In our gas valve a plunger hangs on two flat springs and closes a nozzle with a rubber face. This part carries the rubber and ties springs and plunger together. Heights are in mm from the lower spring's underside, on the valve axis.

- Nozzle: land of 1.7 diameter at -2.5. The rubber must be squeezed by 0.12 when shut; the lift is 0.5.
- Springs: 0.1 thick, holes 5.05, with a spacer between them, 10 long and 5.1 in the bore. The hubs need gripping out to 8 diameter.
- Plunger: end face at 10.2, with a socket 5 H7, 7 deep and vented.
- Chamber: 15 diameter, floor at -4. A 2.5 gas hole in the floor, 5.7 off the axis, must stay open.

The valve closes with 3.7 N and runs day and night for weeks in clean, dry gas, oxygen included. We build 2,000 units a year, with one in each.

One turned piece does both jobs: a head for the rubber and a shank through the springs. Stainless 303 turns freely.

The head is 2.62 mm high, the 2.5 mm down to the nozzle plus 0.12 mm of squeeze. At 8 mm diameter it grips the spring hub, and its edge stays 0.45 mm clear of the gas hole.

A turning tool leaves a radius in the corner between head and shank, commonly 0.1 mm or more. The spring hole clears the shank by only 0.01 mm a side, so on a plain face the hub would ride up by about 0.06 mm on a 0.1 mm radius and not lie flat. The head's upper face therefore has a groove round the shank, 0.2 mm deep and out to 6 mm diameter. A radius of up to 0.2 mm stays below the hub, and a flat ring 1 mm wide is left to grip it.

The shank is 5.03 js7 in a 5 H7 socket, so it is 0.012 to 0.036 mm tight and needs no thread or glue. It still slides through the 5.05 mm spring holes and centres them. It enters the socket by 5 of the 7 mm, so the plunger lands on the spring stack before the shank reaches the bottom. A chamfer at the tip starts the press fit.

The rubber is moulded into a pocket that opens at 5 mm and widens to 5.8 mm behind a lip 0.5 mm thick. If the rubber sticks to the nozzle, the lip holds it in.

The model, in FreeCAD:

```python
"""Seal holder, head down; the lower spring's underside is at z = 6 (LEDGE_Z)."""

import FreeCAD as App
import Part
from FreeCAD import Vector

EDGE = 0.3
SEAT_Z = 3.5
LEDGE_Z = 6
LEAF_T = 0.1
SPACER_L = 10
UPPER_LEAF_Z = LEDGE_Z + LEAF_T + SPACER_L
TUBE_Z = UPPER_LEAF_Z + LEAF_T
SEAL_D = 5
SEAL_T = 1.2
ANCHOR_D = 5.8
ANCHOR_T = 0.7
SEAL_BITE = 0.12
SEAL_Z = SEAT_Z - SEAL_BITE
HUB_D = 8
SHANK_D = 5.03
GROOVE_D = 6  # the groove keeps the corner's turning radius below the spring hub
GROOVE_DEEP = 0.2
SHANK_TOP = TUBE_Z + 5


def turned(*profile):
    """A solid of revolution about z, from (diameter, z) corners."""
    points = [Vector(d / 2, 0, z) for d, z in profile]
    face = Part.Face(Part.makePolygon(points + points[:1]))
    return face.revolve(Vector(0, 0, 0), Vector(0, 0, 1), 360)


def make_seat_seal():  # vulcanised into the holder's undercut, flush with its face
    floor = SEAL_Z + SEAL_T
    return turned((0, SEAL_Z), (SEAL_D, SEAL_Z), (SEAL_D, floor - ANCHOR_T), (ANCHOR_D, floor - ANCHOR_T), (ANCHOR_D, floor), (0, floor))


holder = turned((0, SEAL_Z), (HUB_D, SEAL_Z), (HUB_D, LEDGE_Z), (GROOVE_D, LEDGE_Z), (GROOVE_D, LEDGE_Z - GROOVE_DEEP),
                (SHANK_D, LEDGE_Z - GROOVE_DEEP), (SHANK_D, SHANK_TOP - 2 * EDGE),
                (SHANK_D - 2 * EDGE, SHANK_TOP), (0, SHANK_TOP))
holder = holder.cut(make_seat_seal())

result = holder
Part.show(result)
```
